- Carries the torque of a wrist joint from its gear to the next link of a robot arm: 28 N m at peak, 40 N m if the brake slips.
- Datum: the floor of the link's socket, and the joint's axis.
- Link: socket 64 H7; eight radial M3x8 screws 10.5 mm above the floor, at 22.5° and every 45°, their heads seated 34.2 mm from the axis; a 3 mm dowel on a 57 mm circle at 112.5°, standing 4 mm out of the floor.
- Gear: toothed ring 49.98 mm across, its face at 9 mm. Behind it, from 15 mm, a bearing ring has eight M3 threads on a 44 mm circle, at 0° and every 45°.
- Shaft seal 15 x 21 x 3 mm, from 6 to 9 mm. The shaft that turns in it is 14.96 mm across and ends at 5.5 mm.
- Cable tube: 12.04 mm end, 10 mm bore, starting 1 mm above the floor.
- Cable bracket on the link's side: two M2 screws, 5.4 mm apart, 12 mm off the axis at 90°.
- 4,000 a year.

The seats for socket, gear ring, seal and tube are concentric, so this is a turned disc of 6061-T6, drilled afterwards. Its height is 14.5 mm, which stays 0.5 mm short of the bearing ring.

The collar is 63.96 js6. In the 64 H7 socket that leaves 0.03 to 0.08 mm, so the radial screws spend little of their force on closing the gap. A rim 7 mm thick surrounds the gear ring and takes their threads. The screws engage 5.8 mm and end 1.2 mm short of the ring.

The gear ring lies in a 50 mm recess against a floor 9 mm thick. Eight M3 screws pass through floor and ring into the bearing, with heads sunk 3.5 mm so that the flange sits flat in the socket. 5.5 mm of metal stays under each head.

In the middle, a 21 mm seat holds the seal and a 12 mm hole takes the cable tube with 0.04 mm of press. A 1 mm ledge stops the tube.

CAD program (build123d, mm):

```python
"""Small output flange. The floor of the link's socket is at z = -3, and +z runs to the gear; angles count from +x toward +y."""

import math
from build123d import *

PITCH = {2: 0.4, 2.5: 0.45, 3: 0.5, 4: 0.7, 6: 1}
CLEAR = {2: 2.4, 2.5: 2.9, 3: 3.4, 4: 4.5, 6: 6.6, 8: 9}
HEAD = {2: 3.8, 2.5: 4.5, 3: 5.5, 4: 7, 6: 10}
LEAD_IN, EDGE = 0.5, 0.3
SLIP = 0.04
DOWEL_SLIP = 3.05
DOWEL_DEPTH = 4.5
SEAL_SECTION = 1.45
BRACKET_THREAD = 4.7
PLATE_PILOT_LENGTH = 1.5
LIP = 1.5
WAVE_HEIGHT = 1.5
TUBE_LEDGE = 1
BOARD = 1.6
CODE_DISC, CODE_GAP = 1.5, 1.3  # an encoder disc's thickness and its distance from the board, 0.4 from its sensor
HUB_PLAY = 0.5
HUB_STEP = 0.2
OUTPUT_SHIM = 1
TUBE_BEARING_SECTION, TUBE_BEARING_WIDTH = 3, 4  # 6701 and 6703
BRACKET_HOLES = [(7.5, -2.7), (7.5, 2.7)]


class Size:
    """One size of joint. z runs along its axis, from the link toward the gear."""

    def __init__(s, **sizes):
        vars(s).update(sizes)
        s.r, s.end = s.d / 2, s.front + s.back
        s.top, s.half_pitch = s.end + s.cap, 180 / s.screws
        s.land, s.groove = s.skirt - 0.4, s.skirt - 2 * SEAL_SECTION
        s.gear_end = s.gear_z + s.gear_length
        s.floor = s.gear_end + s.carrier_flange
        s.shelf = s.floor + s.shelf_thickness
        s.stack_z = s.floor + 1 + s.winding
        s.winding_end = s.stack_z + s.stack + s.winding
        s.plate_z = s.winding_end + 1 + PLATE_PILOT_LENGTH
        s.brake_z = s.plate_z + s.plate
        s.front_bearing_z = s.floor - s.bearing_width
        s.rear_bearing_z = s.brake_z - LIP - WAVE_HEIGHT - s.bearing_width
        s.inner_seal_z, s.outer_seal_z = s.front_bearing_z - 0.5 - s.seal_width, s.gear_z - s.seal_width
        s.cam_end, s.hub_z, s.brake_top = s.gear_z + s.spline_width + 2, s.brake_z + 2, s.brake_z + s.brake_length
        s.hub_end, s.reader_z = s.brake_top - 1, s.brake_z + s.standoff
        s.motor_disc_z, s.output_disc_z = s.reader_z - CODE_GAP - CODE_DISC, s.reader_z + BOARD + CODE_GAP
        s.tube_bearing, s.tube_bearing_z = s.tube_end + 2 * TUBE_BEARING_SECTION, s.output_disc_z - OUTPUT_SHIM - TUBE_BEARING_WIDTH
        s.tube_bearing_split, s.tube_tip, s.shaft_end = s.tube_end + 1.8, s.tube_end - HUB_STEP, s.tube_bearing_z - 2 * HUB_PLAY
        s.board_z = s.reader_z + BOARD + s.board_gap
        s.board_top = s.board_z + BOARD
        s.stub, s.pilot, s.plate_circle = s.journal - 1, s.sleeve + 0.5, (s.sleeve + s.stator) / 2
        s.side_port = Plane(origin=(s.port, 0, s.front), x_dir=(0, 0, 1), z_dir=(1, 0, 0)).location


SMALL = Size(
    name="Small", d=80, front=53, back=45, port=49, blend=4.5, cap=17, cap_bevel=(3.5, 2.5), cap_circle=70, cap_m=2.5, lug=7.4,
    wall=3.5, cap_wall=2, skirt=72.5, shelf_thickness=6, spigot=72, spigot_length=12.5, socket=64, seat_z=-3, mouth=50, dowel_circle=57, dowel_at=22.5,
    m=3, screws=8, ring_start=22.5, port_screw_z=7.5, port_seat=34.2, port_screw=8, output_screw=16, module_screw=20, rim=5.5,
    gear=14, gear_z=6, gear_d=70, gear_length=23.5, gear_circle=64, spline=50, spline_width=6, output_circle=44, teeth=35.6,
    race=54, race_width=13.6, roller=2.5, brim=2.4, gear_pilot=57, gear_m=2.5, gear_screw=16,
    carrier_flange=4, sleeve=58, hub=31, plate=5, plate_m=2, plate_screw=10, lead_circle=43.6, lead_hole=4,
    stator=50, stack=14, winding=4, stator_bore=35, stator_rim=1.6, rotor_bore=26,
    journal=17, neck=15, shoulder=19.5, shaft_bore=13.4, bearing=26, bearing_width=5, bearing_split=19.9, seal_width=3, tube=12.7, tube_end=12, tube_bore=10,
    wave_sheet=0.35, wave_free=2.3,
    brake=38, brake_length=14, brake_stroke=0.1, brake_circle=33, brake_m=2, brake_screw=20, code_disc=34.5, code_bore=20, code_seat=28, code_poles=32,
    standoff=20, board_gap=7, standoff_circle=45, reader=53, board=62, board_flat=28, tie_r=4.5, bundle=4.4, rim_way=32.7)
FLIP, HERE = Rot(180, 0, 0), Location()
DOWN = (Align.CENTER, Align.CENTER, Align.MAX)


def at_z(z):
    return Pos(0, 0, z)


def circle_of(d, count, start, z, face=HERE):
    """Places on a bolt circle, looking along +z, or along -z with FLIP."""
    return [Rot(0, 0, start + 360 * k / count) * Pos(d / 2, 0, z) * face for k in range(count)]


def star_of(r, count, start, z):
    """Places round a cylinder, looking outward."""
    return circle_of(2 * r, count, start, z, Rot(0, 90, 0))


def chamfered(profile):
    """The (radius, z) corners of a profile of (diameter, z) or (diameter, z, chamfer)."""
    corners, out = [Vector(p[0] / 2, p[1]) for p in profile], []
    for k, (corner, given) in enumerate(zip(corners, profile)):
        beside = (corners[k - 1], corners[(k + 1) % len(corners)])
        out += [corner + (b - corner).normalized() * given[2] for b in beside] if len(given) > 2 else [corner]
    return [(round(p.X, 4), round(p.Y, 4)) for p in out]


def section(profile):
    with BuildSketch(Plane.XZ) as half:
        with BuildLine():
            Polyline(*chamfered(profile), close=True)
        make_face()
    return half.sketch


def drill(places, d, depth):
    with Locations(*places):
        Cylinder(d / 2, depth, align=DOWN, mode=Mode.SUBTRACT)


def tap(places, m, depth):
    """A thread, with its core hole two pitches deeper. The radial ones run through the rim."""
    drill(places, m, depth)
    drill(places, m - PITCH[m], depth + 2 * PITCH[m])


def port_threads(s):
    return star_of(s.socket / 2, s.screws, s.half_pitch, s.port_screw_z)


def port_dowel(s):
    return circle_of(s.dowel_circle, 1, 90 + s.dowel_at, s.seat_z)[0]


def output_screws(s, z):
    return circle_of(s.output_circle, s.screws, 0, z, FLIP)


def flange_bracket(s):
    return circle_of(2 * s.tie_r, 1, 90, s.seat_z, FLIP)[0]


def bracket_screws(bracket, z=0):
    return [bracket * Pos(x, y, z) for x, y in BRACKET_HOLES]


def flange_profile(s, longer=0):
    face, rim, seal = s.seat_z - longer, s.gear_z + s.rim, s.neck + 2 * s.seal_width
    hollow = [(s.mouth + 1, s.seat_z), (s.mouth + 1, face, EDGE)] if longer else []
    return [(s.tube_bore, s.seat_z, LEAD_IN), *hollow, (s.socket - SLIP, face, LEAD_IN), (s.socket - SLIP, rim, EDGE), (s.spline, rim, LEAD_IN), (s.spline, s.gear_z),
            (seal, s.gear_z, EDGE), (seal, s.outer_seal_z), (s.neck + 2, s.outer_seal_z), (s.neck + 2, s.outer_seal_z - 1),
            (s.tube_end, s.outer_seal_z - 1, LEAD_IN), (s.tube_end, s.seat_z + TUBE_LEDGE), (s.tube_bore, s.seat_z + TUBE_LEDGE)]


def port_thread_depth(s):
    return math.ceil(s.port_screw - s.port_seat + s.socket / 2 + 1.5)


s = SMALL
longer = 0

with BuildPart() as flange:
    revolve(section(flange_profile(s, longer)), Axis.Z)
    drill(output_screws(s, s.seat_z), CLEAR[s.m], s.gear_z - s.seat_z)
    drill(output_screws(s, s.seat_z), HEAD[s.m] + 0.5, s.m + 0.5)
    tap([at_z(-longer) * p for p in port_threads(s)], s.m, port_thread_depth(s))
    tap(bracket_screws(flange_bracket(s)), 2, BRACKET_THREAD)
    drill([at_z(-longer) * port_dowel(s) * FLIP], DOWEL_SLIP, DOWEL_DEPTH)

result = flange.part
```
